Five 18650 cells, 18.4 × 65 mm, lie side by side at 19 mm pitch in a polisher's battery, and this shell closes the battery's back and is what the user grips to pull it off. From the middle cell's centre (x along the cells, y up, z forward), the front cover meets it on a 76 × 116 mm outline with 12 mm corners and a 46 mm wide panel on top that reaches y = 59.3, at z = 7 above y = 4 and at z = −4.5 below y = −11, and offers screw posts at x = ±26, y = ±51.2 that start at z = 7. Each cell end carries a 0.3 mm welded strip, a carrier in front locates the cells, a 36 × 90 × 1.6 mm foam pad glued inside this shell's back presses them against it, and a 1.6 mm gauge board lies level, its underside at y = 51.6, with lights at x = −12, −7 and −2 and a button at x = 10. A silicone keypad on the board plugs their windows. It must not feed a fire, takes a 100 N pull, and runs to 60,000 a year.

Next to lithium cells I want a tough plastic that puts itself out, so the shell is PC-ABS V0 with 2.5 mm sides and a 2.2 mm back. Two saddle ribs follow the cells with 0.3 mm to spare, which leaves the carrier to set their position. Ten small stops stand 33.1 mm from the middle, 0.3 mm beyond the welded strips, so the cells cannot slide far endways and load the welds.

Everything leaves a straight-pull mould. The gauge's four windows open at the seam, two slotted ribs take its board from the front, and the ribbed finger recesses in the sides run out at the back, so none needs a slide.

Four hollow columns rise to meet the cover's posts. Their wells sink the heads of 3 × 25 screws, which then bite 8.5 mm into the cover. A lip 1.1 mm thick and 1.5 mm high aligns the two shells.

The part in FreeCAD (millimetres):

```python
"""Pack base."""

import math
import FreeCAD as App
import Part
from FreeCAD import Vector

DRAFT, RIB_DRAFT = 1, 0.5
WALL = 2.5
RIB = 1.4
BOARD = 1.6
LIP_W = 1.1
LIP_H = 1.5
PACK_W, PACK_L, PACK_R, PACK_WALL = 76, 116, 12, 2.2
BACK = -12.5
SEAM_TOP, SEAM_FOOT = 7, -4.5
PACK_SEAM = [(90, SEAM_TOP), (4, SEAM_TOP), (-11, SEAM_FOOT), (-90, SEAM_FOOT)]
PANEL_W = 46
PANEL_Y = 59.3
GAUGE_W = 32
GAUGE_LIGHTS = (-12, -7, -2)
GAUGE_BUTTON = 10
GAUGE_WINDOWS = [*[(x, 3.4, 3.5) for x in GAUGE_LIGHTS], (GAUGE_BUTTON, 5.4, 5.2)]  # place, width, and depth from the seam
SCALLOP_PITCH, PACK_RIBS, PACK_RIB_Y, PACK_RIB_PITCH = 14, 11, 28.6, 3.6
CELLS, CELL_D, CELL_L, CELL_BED, CELL_PITCH = 5, 18.4, 65, 18.7, 19  # 18650 cells
SADDLE_X, SADDLE_L, CELL_STOP = 20, CELLS * CELL_PITCH - 1, 2.4
GAUGE_Y = 51.6
GAUGE_RIB_X = 16
LINK_T = 0.3
PACK_SCREWS = [(x, y) for x in (26, -26) for y in (51.2, -51.2)]
PACK_BOSS, PACK_SCREW_Z = 6.2, BACK + 3


def rectangle(width, y0, y1, z, radius=0):
    """A rectangular wire at height z, with rounded corners if there is a radius."""
    x = width / 2
    if not radius:
        corners = [(x, y0), (x, y1), (-x, y1), (-x, y0), (x, y0)]
        return Part.makePolygon([Vector(cx, cy, z) for cx, cy in corners])
    centres = [
        (x - radius, y1 - radius),
        (radius - x, y1 - radius),
        (radius - x, y0 + radius),
        (x - radius, y0 + radius),
    ]
    arcs = [
        Part.makeCircle(radius, Vector(cx, cy, z), Vector(0, 0, 1), 90 * i, 90 * (i + 1))
        for i, (cx, cy) in enumerate(centres)
    ]
    edges = []
    for arc, following in zip(arcs, arcs[1:] + arcs[:1]):
        edges += [arc, Part.makeLine(arc.Vertexes[-1].Point, following.Vertexes[0].Point)]
    return Part.Wire(edges)


def band(width, y0, y1, start, end, angle=DRAFT, radius=0):
    """A rectangle extruded from start to end along Z. Its sides lean in by angle, or out if that is negative."""
    shrink = abs(end - start) * math.tan(math.radians(angle))
    end_radius = radius - shrink if radius else 0
    return Part.makeLoft(
        [
            rectangle(width, y0, y1, start, radius),
            rectangle(width - 2 * shrink, y0 + shrink, y1 - shrink, end, end_radius),
        ],
        True,
        True,
    )


def oblong(width, length, start, end, angle=DRAFT, radius=0):
    return band(width, -length / 2, length / 2, start, end, angle, radius)


def prism(points, x, length):
    """A polygon of (y, z) points, extruded along X from x."""
    outline = Part.makePolygon([Vector(x, y, z) for y, z in points + points[:1]])
    return Part.Face(outline).extrude(Vector(length, 0, 0))


def spread(solid, places):
    """A copy of the solid at each place."""
    return [solid.translated(Vector(x, y, 0)) for x, y in places]


def screw_discs(d, start, end, angle=DRAFT):
    """A drafted disc at each screw, from start down to end."""
    height = start - end
    end_r = d / 2 - height * math.tan(math.radians(angle))
    cone = Part.makeCone(d / 2, end_r, height, Vector(0, 0, start), Vector(0, 0, -1))
    return spread(cone, PACK_SCREWS)


def pack_shell(start, end, panel_end, inset=0):
    panel = band(PANEL_W - 2 * inset, 40 + inset, PANEL_Y - inset, start, panel_end, RIB_DRAFT, 1.2)
    shell = oblong(PACK_W - 2 * inset, PACK_L - 2 * inset, start, end, RIB_DRAFT, PACK_R - inset)
    back = min(shell.Faces, key=lambda face: face.CenterOfMass.z)
    return shell.makeFillet(2.8 - inset, back.Edges).fuse(panel).removeSplitter()


def base_side(rise=0):
    """All that lies behind the pack's stepped seam."""
    points = [(y, z + rise) for y, z in PACK_SEAM] + [(-90, -50), (90, -50)]
    return prism(points, -70, 140)


pack_lip = pack_shell(SEAM_TOP + 2, BACK + 5, 0, WALL - LIP_W).common(base_side(LIP_H))

cell_beds = [
    Part.makeCylinder(
        CELL_BED / 2,
        CELL_L,
        Vector(-CELL_L / 2, CELL_PITCH * (i - (CELLS - 1) / 2), (CELL_D - CELL_BED) / 2),
        Vector(1, 0, 0),
    )
    for i in range(CELLS)
]

grip_x = PACK_W / 2 - 2
grip_rib = prism([(0.8, -7), (1, 4), (-1, 4), (-0.8, -7)], grip_x, 4)
grip_floor = (
    Part.makeBox(5, 100, 100, Vector(0, -50, -50))
    .rotated(Vector(0, 0, 0), Vector(0, 1, 0), RIB_DRAFT)
    .translated(Vector(PACK_W / 2 - 0.7, 0, 0))
)
grip = (
    prism([(31.5, BACK), (31.2, 3), (4.5, 3), (-16, BACK)], grip_x, 4)  # the ribbed recess runs out at the back
    .cut(spread(grip_rib, [(0, PACK_RIB_Y - PACK_RIB_PITCH * i) for i in range(PACK_RIBS)]))
    .common(grip_floor)
)

scallop = band(5.5, BACK, BACK + 8, 1.15 - PANEL_Y, -PANEL_Y - 0.5, -35, 2.5).rotated(
    Vector(0, 0, 0), Vector(1, 0, 0), 90
)

base_form = (
    pack_shell(SEAM_TOP, BACK, BACK + 4)
    .cut(grip)
    .cut(grip.mirror(Vector(0, 0, 0), Vector(1, 0, 0)))
    .cut(spread(scallop, [(-SCALLOP_PITCH, 0), (0, 0), (SCALLOP_PITCH, 0)]))
    .fuse(band(GAUGE_W, PANEL_Y - 1, PANEL_Y + 0.3, SEAM_TOP, -1.5, RIB_DRAFT))  # gauge panel
    .cut(screw_discs(PACK_BOSS, PACK_SCREW_Z, BACK, -DRAFT))
    .common(base_side())
)

saddle = oblong(RIB, SADDLE_L, -5, BACK, -RIB_DRAFT)
gauge_rib = band(RIB, GAUGE_Y - 4, PANEL_Y, SEAM_TOP, BACK, -RIB_DRAFT)
board_slot = band(3 + 0.3, GAUGE_Y - 0.15, GAUGE_Y + BOARD + 0.15, -2.5, SEAM_TOP + 1, -RIB_DRAFT)
gauge_ribs = [(-GAUGE_RIB_X, 0), (GAUGE_RIB_X, 0)]
room = (
    pack_shell(SEAM_TOP + 2, BACK + PACK_WALL, -2, WALL)
    .cut(spread(saddle, [(-SADDLE_X, 0), (SADDLE_X, 0)]))
    .fuse(cell_beds)
    .cut(spread(gauge_rib, gauge_ribs))
    .fuse(spread(board_slot, gauge_ribs))
    .cut(screw_discs(10.5, PACK_SCREW_Z + 2, BACK, -RIB_DRAFT))
)

stop_x = (CELL_L + 2 * (LINK_T + 0.3) + CELL_STOP) / 2
stops = [(x, CELL_PITCH * (i - (CELLS - 1) / 2)) for x in (-stop_x, stop_x) for i in range(CELLS)]
part = (
    base_form.fuse(pack_lip)
    .cut(room)
    .fuse(spread(oblong(CELL_STOP, RIB, 0, BACK + 1, -RIB_DRAFT), stops))  # end stops for the cells
    .fuse(screw_discs(PACK_BOSS, SEAM_TOP, PACK_SCREW_Z + 1, -RIB_DRAFT))
    .cut(screw_discs(3.6, SEAM_TOP, BACK, RIB_DRAFT))
)
for x, width, depth in GAUGE_WINDOWS:  # they open at the seam
    part = part.cut(oblong(width, 6, SEAM_TOP + 2, SEAM_TOP - depth).translated(Vector(x, PANEL_Y, 0)))

result = part.removeSplitter()
Part.show(result)
```
